Light from a 3 kW laser fibre spreads until a lens makes it parallel. This body sets the lens to the fibre. Sizes in mm, from the beam's axis.

- Lens: 30 across, 4 thick at the edge, held by an M31 x 1 ring. Its flat side faces the fibre, 55.4 from the fibre's end.
- The fibre's socket sits on top. Its pilot, 24 across, reaches 7 down, and the fibre ends flush with it. Four M4 screws at 31 x 12.
- Below, a flat face has M4 threads on a 38 square.
- A connector box hangs on one side by two M3 screws, 26 apart.
- Stray light has to be stopped before the lens and its heat carried off. Water comes by M5 fittings.
- 120 a year; must stay free of dust.

The 55.4 mm between fibre and lens decides whether the beam is parallel, so both seats are in one piece. The block is 97 mm high. Taking off the 7 mm pilot and 55.4 mm puts the lens seat 34.6 mm from the lower face.

It is milled from 6061, which conducts heat well, as a 50 mm square column. Flat sides take the water fittings and the connector box.

Between fibre and lens the bore narrows to 16 mm and catches stray light. A 4.2 mm water passage crosses the block 2.3 mm beside that bore, close to where the heat arrives.

Four M4 screws run down the corners. Their heads seat 63 mm up in deep counterbores, so M4 x 70 screws reach and the top face stays free for the socket. Eight notches are cut into the corners. The block is tumbled and anodised.

CAD program (CadQuery, mm):

```python
"""Collimator block."""

import cadquery as cq

PITCH = {3: 0.5, 4: 0.7, 5: 0.8, 6: 1, 8: 1.25, 10: 1.5, 12: 1.75, 16: 2, 20: 2.5}
CLEARANCE = {3: 3.4, 4: 4.5, 5: 5.5, 6: 6.6, 8: 9, 10: 11, 12: 13.5, 16: 18}
COUNTERBORE = {3: 6.5, 4: 8, 5: 10, 6: 11, 8: 15, 10: 18, 12: 20, 16: 32}
LEAD_IN = 0.5


def grid(xs, ys):
    return tuple((x, y) for x in xs for y in ys)


def corners(a, b):
    return grid((-a / 2, a / 2), (-b / 2, b / 2))


class Screws:
    """A pattern of screws, whose heads bear at grip above the tapped face."""

    def __init__(self, d, length, grip, points):
        self.d = d
        self.grip = grip
        self.points = points
        self.thread = length - grip + 2 * PITCH[d]
        self.drilled = self.thread + 2 * PITCH[d]


BLOCK_R = 3
PORT_STUB = 7
PASSAGE = 4.2
LENS_D = 30
LENS_SEAT = 14
APERTURE = 16
LENS_THREAD = (LENS_D + 1, 1, 11.5)
COLLIMATOR = 50
COLLIMATOR_H = 97
SOCKET_PILOT = 24
COLLIMATOR_SCREWS = Screws(4, 70, 63, corners(38, 38))
FIBRE_SOCKET_SCREWS = Screws(4, 50, 41, corners(31, 12))  # their heads bear in the fibre's socket, 41 above this block's top face
NOTCH, NOTCH_R = (22, 14, 11), 3.5
NOTCHES = grid((-COLLIMATOR / 2, COLLIMATOR / 2), (16, 70))
BACK_FOCUS = 55.4  # from the collimating lens's flat face to the fibre's end, which is flush with the socket's pilot
COLLIMATOR_SEAT = COLLIMATOR_H - PORT_STUB - BACK_FOCUS
COLLIMATOR_THREAD = (*LENS_THREAD[:2], LENS_THREAD[2] + COLLIMATOR_SEAT - LENS_SEAT)
PLUG_BOX_FACE = cq.Plane(origin=(-COLLIMATOR / 2, 0, 72), xDir=(0, -1, 0), normal=(-1, 0, 0))
PLUG_BOX_SCREWS = Screws(3, 20, 15, ((0, -16), (0, 10)))
COLLIMATOR_WATER = Screws(5, 4, 0, ((12.4, 42),))


def turned(profile):
    """Revolves a profile of (diameter, z) about the z axis."""
    return (
        cq.Workplane("XZ")
        .polyline([(d / 2, z) for d, z in profile])
        .close()
        .revolve(360, (0, 0), (0, 1))
    )


def tapped(s, face):
    """Blind tapped holes, with the tap drill's point."""
    core = s.d - PITCH[s.d]
    hole = turned([
        (0, 0), (s.d, 0), (s.d, -s.thread), (core, -s.thread),
        (core, -s.drilled), (0, -s.drilled - 0.3 * core),
    ]).val()
    return cq.Workplane(face).pushPoints(s.points).eachpoint(lambda loc: hole.moved(loc), True)


block = (
    cq.Workplane("XY")
    .box(COLLIMATOR, COLLIMATOR, COLLIMATOR_H, centered=(True, True, False))
    .edges("|Z")
    .fillet(BLOCK_R)
)

# Clearance holes, with counterbores down to the heads' seats
block = (
    block.faces(">Z")
    .workplane(origin=(0, 0, COLLIMATOR_H))
    .pushPoints(COLLIMATOR_SCREWS.points)
    .cboreHole(
        CLEARANCE[COLLIMATOR_SCREWS.d],
        COUNTERBORE[COLLIMATOR_SCREWS.d],
        COLLIMATOR_H - COLLIMATOR_SCREWS.grip,
    )
)

# Stepped bore: lens thread and seat below, aperture, socket pilot on top
pilot_floor = COLLIMATOR_H - PORT_STUB - 1
block = block.cut(turned([
    (0, 0),
    (COLLIMATOR_THREAD[0], 0),
    (COLLIMATOR_THREAD[0], COLLIMATOR_THREAD[2]),
    (LENS_D, COLLIMATOR_THREAD[2]),
    (LENS_D, COLLIMATOR_SEAT),
    (26, COLLIMATOR_SEAT),
    (26, COLLIMATOR_SEAT + 2),
    (APERTURE, COLLIMATOR_SEAT + 2),
    (APERTURE, pilot_floor),
    (SOCKET_PILOT, pilot_floor),
    (SOCKET_PILOT, COLLIMATOR_H - LEAD_IN),
    (SOCKET_PILOT + 2 * LEAD_IN, COLLIMATOR_H),
    (0, COLLIMATOR_H),
]))

block = block.cut(tapped(PLUG_BOX_SCREWS, PLUG_BOX_FACE))
block = block.cut(tapped(FIBRE_SOCKET_SCREWS, cq.Plane.XY(origin=(0, 0, COLLIMATOR_H))))

# Notches in the upright edges
notch_x = (COLLIMATOR - NOTCH[2]) / 2
block = block.cut(
    cq.Workplane("XY")
    .pushPoints([(x, y, z) for x in (-notch_x, notch_x) for y, z in NOTCHES])
    .box(NOTCH[2], NOTCH[0], NOTCH[1])
    .edges("|X")
    .fillet(NOTCH_R)
)

# Water way, with a tapped port at each end
water = cq.Workplane("YZ", origin=(-COLLIMATOR / 2, 0, 0))
block = block.cut(water.pushPoints(COLLIMATOR_WATER.points).circle(PASSAGE / 2).extrude(COLLIMATOR))
for start in (0, COLLIMATOR - COLLIMATOR_WATER.thread):
    block = block.cut(
        water.workplane(offset=start)
        .pushPoints(COLLIMATOR_WATER.points)
        .circle(COLLIMATOR_WATER.d / 2)
        .extrude(COLLIMATOR_WATER.thread)
    )

result = block
```
